- Upper surface of a drone's port wing, from the root face (x = 0) to the tip piece (x = 1,030). y runs aft from the main joiner, z up from the chord plane.
- Section: 13 % thick, 3 % camber. Leading edge at y −111 at the root and −3 at the tip; trailing edge straight at y 174, 2.8 thick.
- The lower skin meets it at z = 0 along both edges.
- Ribs and spar are bonded inside, then rigid foam of 30 kg/m³ fills the wing.
- The aileron lies between x 552 and 928; it turns about y 125 with a nose of 7.1 radius.
- Two 12 mm bushes come up at x 291, y −25 and 112.
- Air load at 4 g: about 1,150 Pa. Sun, −10 to +50 °C.
- 60 a year.

Foam supports this skin nearly everywhere between the ribs, so it can be thin. I take 1 mm ASA, vacuum-formed, routed and painted. On this foam I estimate that it wrinkles near 17 MPa, about twice what heat and 4 g give it; a load test must confirm that.

Straight lines join the root section to the tip section, which keeps the form simple. At the trailing edge the sheet turns in by about 1.4 mm and meets the lower skin there. The seam edges and both ends stand back by 0.09 mm for adhesive.

The aileron's cut-out is 380 mm long, so 2 mm stays free at each end, and it starts at y 120, just over the aileron's round nose. Its inner corners have a 2 mm radius for the router. The bush holes are 12.4 mm.

CAD program (FreeCAD, mm):

```python
"""Port upper skin. Here x runs from the aircraft's middle, so the root face lies at x = 110; y and z are as in the brief."""

import math
import FreeCAD as App
import Part
from FreeCAD import Vector

SEAM = 0.09  # a formed piece is trimmed this far short of each seam, for the bond
ROOT, CURL, ROOT_LEAD, CURL_LEAD, TRAIL = 110, 1140, -111, -3, 174
WING_THICK, WING_CAMBER, WING_EDGE, SKIN = 0.13, 0.03, 1.4, 1
AILERON_IN = 660
AILERON_OUT = 1040
AILERON_CUT = 120
CUTTER = 1.5  # radius of the router's cutter; the skins' corners get 0.5 more
BOOM_X = 401
FRONT_BOLT, REAR_BOLT = (-25, -6, 24.5, 40), (112, -6, 15.5, 30)  # y; z of the bush's lower end and of the head's seat, from the chord plane; length
BUSH = (12, 5.5)


def block(x0, x1, y0, y1, z0, z1):
    """A box between the given faces."""
    return Part.makeBox(x1 - x0, y1 - y0, z1 - z0, Vector(x0, y0, z0))


def spline(points):
    curve = Part.BSplineCurve()
    curve.interpolate(Points=points, Parameters=[float(k) for k in range(len(points))])
    return curve.toShape()


def foil_point(u, side, chord, thick, camber, edge):
    """At the share u of the chord, on the upper (1) or lower (-1) face of a NACA four-digit section with a blunt edge."""
    half = 5 * thick * (0.2969 * math.sqrt(u) - 0.126 * u - 0.3516 * u ** 2 + 0.2843 * u ** 3 - 0.1036 * u ** 4)
    mean = camber * ((0.8 * u - u * u) / 0.16 if u < 0.4 else (0.2 + 0.8 * u - u * u) / 0.36)
    return Vector(0, u * chord, chord * (mean + side * half) + side * edge * u)


def foil(x, lead, trail, side, thick, camber=0, edge=0.5, inset=0, start=0, end=1):
    """One face of a section across x, from start to end of its chord, inset from the skin by a size."""
    points, sizes = [], (side, trail - lead, thick, camber, edge)
    for k in range(15):
        u = (math.sqrt(start) + (math.sqrt(end) - math.sqrt(start)) * k / 14) ** 2
        way = (foil_point(u + 1e-5, *sizes) - foil_point(u, *sizes)).normalize() if u else Vector(0, 0, side)
        points.append(foil_point(u, *sizes) + Vector(0, way.z, -way.y) * (side * inset) + Vector(x, lead, 0))
    return points


def wing_lead(x):
    return ROOT_LEAD + (CURL_LEAD - ROOT_LEAD) * (x - ROOT) / (CURL - ROOT)


def wing_face(x, side, inset=0, start=0, end=1):
    return foil(x, wing_lead(x), TRAIL, side, WING_THICK, WING_CAMBER, WING_EDGE, inset, start, end)


def skin_openings():
    """What the router cuts from the port upper skin."""
    aileron = block(AILERON_IN, AILERON_OUT, AILERON_CUT, TRAIL + 10, -40, 40)
    corners = [e for e in aileron.Edges if e.BoundBox.ZLength > 1]
    openings = [aileron.makeFillet(CUTTER + 0.5, corners)]
    for bolt in (FRONT_BOLT, REAR_BOLT):
        openings.append(Part.makeCylinder(BUSH[0] / 2 + 0.2, 80, Vector(BOOM_X, bolt[0], -40)))
    return openings


def band(x):
    """The sheet turns in at the trailing edge, and meets the other skin there."""
    outer, inner = wing_face(x, 1), wing_face(x, 1, SKIN, 0, 1 - SKIN / (TRAIL - wing_lead(x)))
    edge = [outer[-1], Vector(x, outer[-1].y, 0), Vector(x, inner[-1].y, 0), inner[-1]]
    lines = [Part.makeLine(a, b) for a, b in zip(edge, edge[1:])]
    return Part.Wire([spline(outer), *lines, spline(inner[::-1]), Part.makeLine(inner[0], outer[0])])


def make_port_upper_skin():
    skin = Part.makeLoft([band(ROOT), band(CURL)], True, True)
    skin = skin.common(block(ROOT + SEAM, CURL - SEAM, ROOT_LEAD - 1, TRAIL + 1, SEAM, 40))
    return skin.cut(skin_openings())


result = make_port_upper_skin()
Part.show(result)
```
